A cable bracket on a robot's turret has to be held out beyond the narrow ring it is fixed to. The ring is flat from radius 138 to 152 mm about the swing axis and has three M6 threads at radius 145, at -14°, 0° and 14°. The bracket is 5 mm sheet and comes down on three M6 screws, at radius 178, ±8°, and at radius 208, 0°; below them there is only air. Cables and bracket together pull with up to 100 N at a radius of 290 mm, in a factory hall with oil mist. Yearly need: 300.

A flat plate does this without a fold or a weld: 96 x 96 mm, from radius 128 to 224, laser-cut from 6 mm S235 and powder-coated.

The pull acts 145 mm outside the ring's screws, which makes 14.5 N m. Through the three clearance holes the plate still has 76 mm of width, or 457 mm³ of section modulus, so the stress is 32 MPa. Strength would allow thinner sheet. The threads settle the thickness: the bracket's screws enter from above, and with threads in the plate itself no nut has to be held below; 6 mm gives six turns of M6.

The ring's screws pass through 6.6 mm holes. Fixed by its own screws, the foot stays in place when the bracket and its cables come off. The corners have a radius of 8 mm, so that they do not catch sleeves or cables.

The part in CadQuery (millimetres):

```python
"""Bracket foot."""

import math
import cadquery as cq


def polar(radius, angle, centre=(0, 0)):
    return centre[0] + radius * math.cos(math.radians(angle)), centre[1] + radius * math.sin(math.radians(angle))


CLEARANCE = {3: 3.4, 4: 4.5, 5: 5.5, 6: 6.6, 8: 9, 10: 11, 12: 13.5, 16: 17.5}
FOOT_THICK = 6
BOLT_SIZE = 6
FOOT_BOLTS = [polar(145, a) for a in (-14, 0, 14)]
BRACKET_FOOT = (128, 224, -48, 48, 8)
BRACKET_BOLTS = [polar(r, a) for r, a in ((178, -8), (178, 8), (208, 0))]

x0, x1, y0, y1, radius = BRACKET_FOOT

foot = (
    cq.Workplane("XY")
    .center((x0 + x1) / 2, (y0 + y1) / 2)
    .rect(x1 - x0, y1 - y0)
    .extrude(FOOT_THICK)
    .edges("|Z")
    .fillet(radius)
)

# Clearance holes for the foot bolts, threaded holes for the bracket bolts
foot = (
    foot.faces(">Z")
    .workplane(origin=(0, 0, 0))
    .pushPoints(FOOT_BOLTS)
    .hole(CLEARANCE[BOLT_SIZE])
    .faces(">Z")
    .workplane(origin=(0, 0, 0))
    .pushPoints(BRACKET_BOLTS)
    .hole(BOLT_SIZE)
)

result = foot
```
